This is the part of a small vacuum gripper that touches the pack: it must seal on it, give by at least 6 mm, follow a 15° slope and spring back. At -60 kPa it lifts 0.2 kg with a safety factor of four. It is changed by hand, without glue, on a metal spigot. Measured down from the flat face above, the spigot has a groove of 7.2 mm diameter to 1.7 mm, a bead of 9 mm to 3 mm, and a cone that ends at 6.5 mm diameter, 4.5 mm down. There is room for 18 mm in diameter and 27 mm in length below the face. Packs are at -20 to 120 °C, and 5,000 are needed a year.

Four times 0.2 kg is 7.8 N. A lip of 14 mm pulls 9.2 N at 60 kPa, so it is enough.

The temperatures call for silicone, and 60 Shore A helps the thin wall to stay round. Four folds 3.4 mm apart and a flared lip provide the give. With a 0.65 mm wall a crest is 2 mm high, so each fold closes by 1.4 mm, and four and a half give 6.3 mm.

The neck's bore is 6.7 mm, stretched by 7% in the groove, and its 2 mm length is squeezed into 1.7 mm. Below it a pocket 2.7 mm long takes the bead and all but the last 0.1 mm of the cone, which stands clear in the taper underneath. Above the folds the neck is a plain cylinder of 15 mm, which leaves over 3 mm of rubber round the pocket to keep it on the bead.

The cup is pressed in a split mould round a ribbed core. Stripping it stretches the 6.7 mm waists to about double, so all bends are rounded.

The part in FreeCAD (millimetres):

```python
"""Cup 15; the lip stands on z = 0 and the spigot's flat face lies on the top, at z = 22.5."""

import FreeCAD as App
import Part
from FreeCAD import Vector
from math import acos, atan2, cos, hypot, sin

top_crest, crest, lip, land = 15, 14.7, 14, 0.3
waist, height, pitch, band, seat = 6.7, 22.5, 3.4, 0.2, 15
wall, bend = 0.65, 0.25  # wall and inner bend radius
STAGES = 4  # whole folds; the lip is the half stage
LIP_EDGE = 0.5
NECK_LEAD = 0.4
bore, length, bead_bore, bead_length = 6.7, 2, 8.5, 2.7


def line(start, end):
    """Straight edge between two (x, z) points."""
    return Part.LineSegment(Vector(start[0], 0, start[1]), Vector(end[0], 0, end[1])).toShape()


def fold_turns(outside):
    """Centre and radius of each turn of one face of the wall, from the lip up; a waist's radius is negative."""
    wide = bend + wall
    waist_r, crest_r = (-bend, wide) if outside else (-wide, bend)
    turns = []
    for stage, d in enumerate([crest] * (STAGES - 1) + [top_crest], start=1):
        z = LIP_EDGE + stage * pitch
        turns.append((waist / 2 + wide, z - pitch / 2, waist_r))
        turns += [(d / 2 - wide, z + side * band / 2, crest_r) for side in (-1, 1)]
    # a cylindrical neck stands above the folds
    turns.append((waist / 2 + wide, z + pitch / 2, waist_r))
    if outside:
        turns.append((seat / 2 - wide, z + pitch, crest_r))
    return turns


def fold_line(start, turns, end):
    """One face of the bellows wall: straight flanks that run tangent into the turns."""
    circles = [(*start, 0), *turns, (*end, 0)]
    flanks = []
    for (x0, z0, r0), (x1, z1, r1) in zip(circles, circles[1:]):
        normal = atan2(z1 - z0, x1 - x0) - acos((r0 - r1) / hypot(x1 - x0, z1 - z0))
        flanks.append([(x + r * cos(normal), z + r * sin(normal)) for x, z, r in ((x0, z0, r0), (x1, z1, r1))])
    edges = [line(*flank) for flank in flanks]
    for below, (x, z, r), above in zip(flanks, turns, flanks[1:]):
        centre = Vector(x, 0, z)
        first = Vector(below[1][0], 0, below[1][1])
        last = Vector(above[0][0], 0, above[0][1])
        outward = ((first + last) * 0.5 - centre).normalize()
        edges.append(Part.Arc(first, centre + outward * abs(r), last).toShape())
    return edges


def cup_outside():
    """Outside of a cup as a line, from the lip's rim up to the seat."""
    rim = lip / 2 + land
    folds = fold_line((rim, LIP_EDGE), fold_turns(outside=True), (seat / 2, height))
    return [line((rim, 0), (rim, LIP_EDGE)), *folds]


def cup_inside():
    """Inside of a cup as a line, from the lip through the folds and the neck's stepped bore."""
    step, foot = height - length, height - length - bead_length
    neck = [(bead_bore / 2, foot), (bead_bore / 2, step), (bore / 2, step),
            (bore / 2, height - NECK_LEAD), (bore / 2 + NECK_LEAD, height)]
    folds = fold_line((lip / 2, 0), fold_turns(outside=False), neck[0])
    return folds + [line(a, b) for a, b in zip(neck, neck[1:])]


walls = cup_outside() + cup_inside()
walls.append(line((lip / 2, 0), (lip / 2 + land, 0)))
walls.append(line((bore / 2 + NECK_LEAD, height), (seat / 2, height)))
profile = Part.Face(Part.Wire(Part.sortEdges(walls)[0]))

result = profile.revolve(Vector(0, 0, 0), Vector(0, 0, 1), 360)
Part.show(result)
```
